- 16,000 needed a year, one for each folding arm of a farm drone.
- The pin stands upright, and the arm swings on it by hand for transport.
- Heights are from the arm's centre plane, and the joint is alike above and below it.
- Fork cheeks: reamed 8.0 mm, from 30.0 to 37.5 mm.
- Plain bushes in the moving knuckle: bore 8.0 mm, from 20.2 to 29.7 mm.
- At full thrust the arm's bending moment at the pin is 236 N m, about a level axis across the arm. The surrounding shell takes a share, but assume that it takes none.
- It must not work out under vibration, and it must come out for repair.
- Wet fertiliser and daily washing.

If the pin carries the whole 236 N m, the cheeks react 67.5 mm apart with 3.5 kN each. The bush's middle is 8.8 mm inside the cheek's, so the pin bends with 31 N m. At 7.94 mm diameter that is about 630 MPa. Soft steel would yield, so I use 23MnB4 hardened to about 36 HRC, near 1,100 MPa tensile.

At 16,000 a year the head is upset from wire instead of turned from 13 mm bar. The groove is rolled, and after hardening the shank is ground and zinc-flake coated. The head is 13 mm across and 3 mm high. A groove with a 7 mm floor takes a DIN 6799 clip below the lower cheek, so the pin is locked but comes out upward. The grip is 75.4 mm over 75.0 mm of fork, which leaves it free to turn.

The part in CadQuery (millimetres):

```python
"""Hinge pin, head up. z = 0 is the underside of the head, which rests on the upper cheek, about 37.5 above the arm's centre plane."""

import cadquery as cq

CHEEK_T = 7.5
KNUCKLE_R = 29

CHEEK_IN = KNUCKLE_R + 1  # at the pin
CHEEK_OUT = CHEEK_IN + CHEEK_T
PIN_GRIP = 2 * CHEEK_OUT + 0.4
PIN_PROFILE = [(0, 3), (6, 3), (6.5, 2.5), (6.5, 0), (3.97, 0), (3.97, -PIN_GRIP), (3.5, -PIN_GRIP), (3.5, -PIN_GRIP - 1), (3.97, -PIN_GRIP - 1),
               (3.97, -PIN_GRIP - 3), (3.4, -PIN_GRIP - 3.6), (0, -PIN_GRIP - 3.6)]  # groove for DIN 6799, size 7

pin = cq.Workplane("XZ").polyline(PIN_PROFILE).close().revolve(360, (0, 0), (0, 1))

result = pin
```
